The suction fan of a robot vacuum lies across the machine in a two-part case. This is the upper half. Coordinates are from the robot's centre at floor level: x forward, y left, z up.

- The lower half meets it at z 122, on the fan's axis (x −39).
- Fan: 50 mm across, y −35.5 to −101, with a 55 mm rubber ring on each end. The rings must be held, and inlet and outlet air kept apart.
- Inlet: 56 × 20 mm, centred on y 0, z 138, facing rearward to a gasket at x −71.
- Outlet: to the right, x −64 to −12, up to z 146, behind a 10 mm sponge at y −145 to −135.
- A 24 mm scent holder drops in from above at (−40, −119).
- A 7 mm opening for the fan's leads on the front wall, at y −116, z 122.
- Frame posts end at z 124.5, at (0, 27), (0, −48), (0, −126), (−79, −124) and (−58, 38.5).
- Ceiling: z 155.
- The inlet side may fall 20 kPa below the outside.
- The 250 W motor inside calls for a flame-retardant case.
- 4,000 a year.

The case is a shallow tray, 32 mm high with 2.5 mm walls, and ends 1 mm under the ceiling. Cross ribs do most of the work. At each end of the fan one rib cradles the rubber ring, squeezed by 0.3 mm, and a second stops it endways. The second rib's 43 mm opening leaves the ring as the only way through, so inlet and outlet stay apart.

The roof over the inlet room spans about 60 mm. At 20 kPa it bears 0.31 × 0.02 × 60² / 2.5² = 3.6 MPa, so it needs no further ribs.

Five 2.5 mm lugs fill the space between the joint and the frame's posts. One set of screws can then clamp both halves and hang the fan.

It is injection moulded in glass-filled nylon of V0 grade. Ribs and cradles draw straight off the core, and only the inlet needs a slide.

The part in CadQuery (millimetres):

```python
"""Upper fan case."""

import math
import cadquery as cq

DRAFT = 1
RIB_DRAFT = 0.6
WALL = 2.5
CLEAR = 3.3
Z_DECK = 167
PORT = (56, 20)
FAN_PORT = (0, 138)
SCENT_AT, SCENT_D = (-40, -119), 24
FAN_AXIS, FAN_D, FAN_Y = (-39, 122), 50, (-35.5, -101)
FAN_CASE, FAN_CASE_HALF = ((-71.2, 33), (-71.2, -147), (-46, -157), (-6, -157), (-6, 33)), 32
FAN_SCREW_AT = ((0, 27), (0, -48), (0, -126), (-79, -124), (-58, 38.5))
SPONGE_Y, EXHAUST = (-145, -135), (-64, -12, 100, 146)
Y_FAN_LEAD = -116


def fan_case_form(inset=0):
    ways = ((1, -1), (1, 0.65), (0.2, 1), (-1, 1), (-1, -1))
    corners = [(x + u * inset, y + v * inset) for (x, y), (u, v) in zip(FAN_CASE, ways)]
    plan = cq.Sketch().polygon(corners + corners[:1]).vertices().fillet(4 - inset)
    return (
        cq.Workplane("XY", origin=(0, 0, FAN_AXIS[1]))
        .placeSketch(plan)
        .extrude(FAN_CASE_HALF - inset, taper=RIB_DRAFT)
    )


def rib(y0, y1, x0=FAN_CASE[0][0] + 1.5, x1=FAN_CASE[-1][0] - 1.5):
    """A rib of the given size at the parting plane, thickening towards its root in the roof."""
    height = FAN_CASE_HALF - 1
    grow = 2 * height * math.tan(math.radians(RIB_DRAFT))
    return (
        cq.Workplane("YX", origin=((x0 + x1) / 2, (y0 + y1) / 2, FAN_AXIS[1] + height))
        .rect(abs(y1 - y0) + grow, abs(x1 - x0) + grow)
        .extrude(height, taper=RIB_DRAFT)
    )


def fan_bore(y, diameter):
    return (
        cq.Workplane("XZ", origin=(FAN_AXIS[0], y, FAN_AXIS[1]))
        .circle(diameter / 2)
        .extrude(10, both=True)
    )


RING_D = FAN_D + 5
RING_LIP = 2.5

# The walls: cradles and stops for the fan's rings, ribs for the sponge, and the outlet.
z = FAN_AXIS[1]
parting = cq.Workplane("XY", origin=(0, 0, z))
case = fan_case_form()

toward = ((-6, 0), (-6, 0), (-6, 0), (7, 0), (0, -6))
for (sx, sy), (u, v) in zip(FAN_SCREW_AT, toward):
    lug = (
        parting.center(sx + u / 2, sy + v / 2)
        .slot2D(abs(u + v) + 9, 9, 90 if v else 0)
        .extrude(WALL, taper=DRAFT)
    )
    case = case.union(lug)
case = case.cut(fan_case_form(WALL))

for y, out in zip(FAN_Y, (1, -1)):
    stop, cradle = y + out * (RING_LIP + 0.1), y - out * 4
    case = case.union(rib(stop, stop + out * 1.8).cut(fan_bore(y, FAN_D - 7)))
    case = case.union(rib(cradle, cradle - out * 1.8).cut(fan_bore(y, RING_D - 0.6)))

left, right = FAN_CASE[0][0] + 1.5, FAN_CASE[-1][0] - 1.5
case = (
    case.union(rib(SPONGE_Y[0], SPONGE_Y[0] - 1.5, right, right - 6))
    .union(rib(SPONGE_Y[1], SPONGE_Y[1] + 1.5, left, left + 6))
    .union(rib(SPONGE_Y[1], SPONGE_Y[1] + 1.5, right, right - 6))
)

y_outlet = SPONGE_Y[0] - 2
outlet = (
    parting.center((EXHAUST[0] + EXHAUST[1]) / 2, (y_outlet - 170) / 2)
    .rect(EXHAUST[1] - EXHAUST[0], y_outlet + 170)
    .extrude(EXHAUST[3] - z, taper=DRAFT)
)
fan_lead = cq.Workplane("YZ", origin=(-12, Y_FAN_LEAD, z)).circle(7 / 2).extrude(12)
screw_holes = parting.pushPoints(FAN_SCREW_AT).circle(CLEAR / 2).extrude(WALL)
case = case.cut(outlet).cut(fan_lead).cut(screw_holes)

fan_inlet = (
    cq.Workplane("XY", origin=(FAN_CASE[0][0], FAN_PORT[0], FAN_PORT[1]))
    .box(8, PORT[0], PORT[1])
    .edges("|X")
    .fillet(4)
)
z_scent = FAN_AXIS[1] + FAN_CASE_HALF - WALL
scent = (
    cq.Workplane("XY", origin=(SCENT_AT[0], SCENT_AT[1], z_scent))
    .circle((SCENT_D + 0.2) / 2)
    .extrude(Z_DECK - z_scent)
)
case = case.cut(fan_inlet).cut(scent)

result = case
```
